Needed: 6,000 a year of a spacer for the tail of a racing quadcopter, where it also locates a plastic antenna bracket.

- It stands between two flat plates whose facing sides are 30 mm apart.
- M3 screws enter both ends on its axis and reach 6 mm past each plate's face.
- The bracket has an ear 5.5 mm thick with a 4.92 mm hole. It is pushed on from above before the upper plate is fitted, and must end up shut in under that plate without a fastener of its own.
- Crash load: 280 N along the axis, pulling the plates apart.
- Outdoor use; keep it light.

The upper end becomes a peg, 5 mm across and 5.5 mm high. It is 0.08 mm larger than the ear's hole, so the bracket grips it, and it is as high as the ear is thick. Below it a 6 mm collar carries the ear, and the upper plate closes the joint.

The M3 thread runs down through the peg and leaves a wall of 1 mm. It goes 8 mm deep at both ends, 2 mm more than the screws need. Below the collar the post narrows to 4.6 mm to save mass. Where thread and waist overlap, 9.6 mm² of metal remains, and 280 N gives 29 MPa. Aluminium 6061-T6 takes that easily.

All of it is round about one axis, so it is turned. A small chamfer leads the ear onto the peg.

The model, in FreeCAD:

```python
"""Tail post."""

import FreeCAD as App
import Part
from FreeCAD import Vector

POST_D, POST_WAIST, POST_END, POST_CONE, POST_THREAD = 6, 4.6, 4, 1.5, 8
LONG_POST = 30
PEG_D, PEG_H, POST_COLLAR = 5, 5.5, 0.8  # the tail posts end in a peg, and the antenna mount sits on the collar under it


def turned(profile):
    """The half section (r, z) of a round piece."""
    points = [Vector(r, 0, z) for r, z in profile]
    return Part.Face(Part.makePolygon(points + points[:1]))


PLAIN_END = [(1.5, 0), (POST_D / 2 - 0.3, 0), (POST_D / 2, 0.3), (POST_D / 2, POST_END), (POST_WAIST / 2, POST_END + POST_CONE)]
PEG_END = [(1.5, 0), (PEG_D / 2 - 0.2, 0), (PEG_D / 2, 0.3), (PEG_D / 2, PEG_H), (POST_D / 2, PEG_H), (POST_D / 2, PEG_H + POST_COLLAR), (POST_WAIST / 2, PEG_H + POST_COLLAR + POST_CONE)]
length = LONG_POST
top = PEG_END

bore = [(1.25, POST_THREAD), (1.5, POST_THREAD)]
other = lambda points: [(r, length - z) for r, z in reversed(points)]
piece = turned(PLAIN_END + other(top) + other(bore) + bore).revolve(Vector(0, 0, 0), Vector(0, 0, 1), 360)

result = piece
Part.show(result)
```
